At the tip of each arm of a spraying drone, this part stands on a clamp, houses the motor's speed controller, sheds its heat (roughly 40 W in hover) and carries the motor on its lid, with 181 N of lift and 8.9 N m of torque at most. Measured from the motor's axis, the clamp's flat top has four M4 threads at 34 mm along the arm and 17.5 mm to each side, and an 18 mm lead passage 27 mm inboard; the lid's four M3 screws are 31 mm to each side, 63 mm inboard and 51 mm outboard, and screw heads hang 2.2 mm below it. The controller (62 by 14 mm), from 8 mm inboard to 45 mm outboard, has clear holes over the two outboard M4 screws and two M3 threads underneath at 6 mm outboard and 27 mm to each side; the motor's leads loop as far as 64 mm inboard. It is hosed daily; 800 a year.

Heat and load both ask for metal, so I mill the box from 6061-T6 plate. The controller is screwed flat on the 2 mm floor, which spreads its heat to the walls and the clamp.

The box is 124 by 72 mm. Inside its 1.5 mm walls the pocket reaches 66.5 mm inboard, which leaves 2 mm beyond the leads' loops. It is 20 mm high: 2 mm of floor, 14 mm of controller, and 4 mm above, so the lid's screw heads clear the controller by 1.8 mm.

The pocket leaves a post in each corner for the lid's M3 threads, tapped 8 mm deep. The motor's load goes down through these posts and the walls, then through the floor's four M4 screws into the clamp, and never through the controller. The pocket's corners are rounded for the cutter. The floor's only large opening is the 18 mm hole for the arm's lead, directly over the clamp's passage.

The part in build123d (millimetres):

```python
"""Controller box. The origin is where the motor's axis meets the arm's centre line, 23 below the clamp's flat top; x points outboard, z up to the motor."""

import math
from build123d import *

CLEAR = {3: 3.4, 4: 4.5, 5: 5.5, 6: 6.6}
PITCH = {3: 0.5, 4: 0.7, 5: 0.8, 6: 1.0}
BOX_X, BOX_HALF, BOX_Z, BOX_WALL, BOX_FLOOR, BOX_R = (-68, 56), 36, (23, 43), 1.5, 2, 4
BOX_SCREWS = [(x, y) for x in (-34, 34) for y in (-17.5, 17.5)]
LID_TAP = 8
LID_SCREWS = [(x, y) for x in (BOX_X[0] + 5, BOX_X[1] - 5) for y in (-31, 31)]
LEAD_HOLE = (-27, 18)
ESC_SCREWS = [(6, -27), (6, 27)]


def corner(before, at, after, radius):
    """Where an arc of that radius leaves the first side, its middle, and where it meets the second."""
    back, on = (before - at).normalized(), (after - at).normalized()
    half = math.radians(back.get_angle(on)) / 2
    return at + back * radius / math.tan(half), at + (back + on).normalized() * radius * (1 / math.sin(half) - 1), at + on * radius / math.tan(half)


def outline(points, plane=Plane.XY, radius=0):
    """A face through the points, its corners rounded by one radius or by a radius each."""
    points = [Vector(p) for p in points]
    radii = radius if isinstance(radius, list) else [radius] * len(points)
    turns = [corner(points[k - 1], p, points[(k + 1) % len(points)], r) if r else (p, p, p) for k, (p, r) in enumerate(zip(points, radii))]
    edges = [Edge.make_three_point_arc(*turn) for turn, r in zip(turns, radii) if r]
    edges += [Edge.make_line(a[2], b[0]) for a, b in zip(turns, turns[1:] + turns[:1])]
    face = Face(Wire(edges))
    return plane * (face if face.normal_at().Z > 0 else -face)


def rod(at, along, diameter, length, mode=Mode.ADD):
    add(Solid.make_cylinder(diameter / 2, length, Plane(at, z_dir=along)), mode=mode)


def hole(at, along, diameter, depth):
    rod(at, along, diameter, depth, Mode.SUBTRACT)


def tapped(at, along, size, depth):
    """A blind thread, drilled three pitches deeper."""
    hole(at, along, size, depth)
    hole(at, along, size - PITCH[size], depth + 3 * PITCH[size])


def mirrored(half):
    """A whole outline from its half at positive y."""
    return half + [(x, -y) for x, y in reversed(half)]


UP, DOWN = (0, 0, 1), (0, 0, -1)


def box_outline():
    return outline([(BOX_X[0], -BOX_HALF), (BOX_X[1], -BOX_HALF), (BOX_X[1], BOX_HALF), (BOX_X[0], BOX_HALF)], radius=BOX_R)


def box_pocket():
    """The room for the controller, which leaves a post in each corner."""
    (x0, x1), y, post = (BOX_X[0] + BOX_WALL, BOX_X[1] - BOX_WALL), BOX_HALF - BOX_WALL, 8
    return outline(mirrored([(x0, y - post), (x0 + post, y - post), (x0 + post, y), (x1 - post, y), (x1 - post, y - post), (x1, y - post)]), radius=[4.5, 2.5, 4.5, 4.5, 2.5, 4.5] * 2)


with BuildPart() as box:
    extrude(Plane.XY.offset(BOX_Z[0]) * box_outline(), BOX_Z[1] - BOX_Z[0], dir=UP)
    extrude(Plane.XY.offset(BOX_Z[0] + BOX_FLOOR) * box_pocket(), BOX_Z[1], dir=UP, mode=Mode.SUBTRACT)
    for x, y, diameter in [(*p, CLEAR[4]) for p in BOX_SCREWS] + [(*p, CLEAR[3]) for p in ESC_SCREWS] + [(LEAD_HOLE[0], 0, LEAD_HOLE[1])]:
        hole((x, y, BOX_Z[0]), UP, diameter, BOX_FLOOR)
    for x, y in LID_SCREWS:
        tapped((x, y, BOX_Z[1]), DOWN, 3, LID_TAP)

result = box.part
```
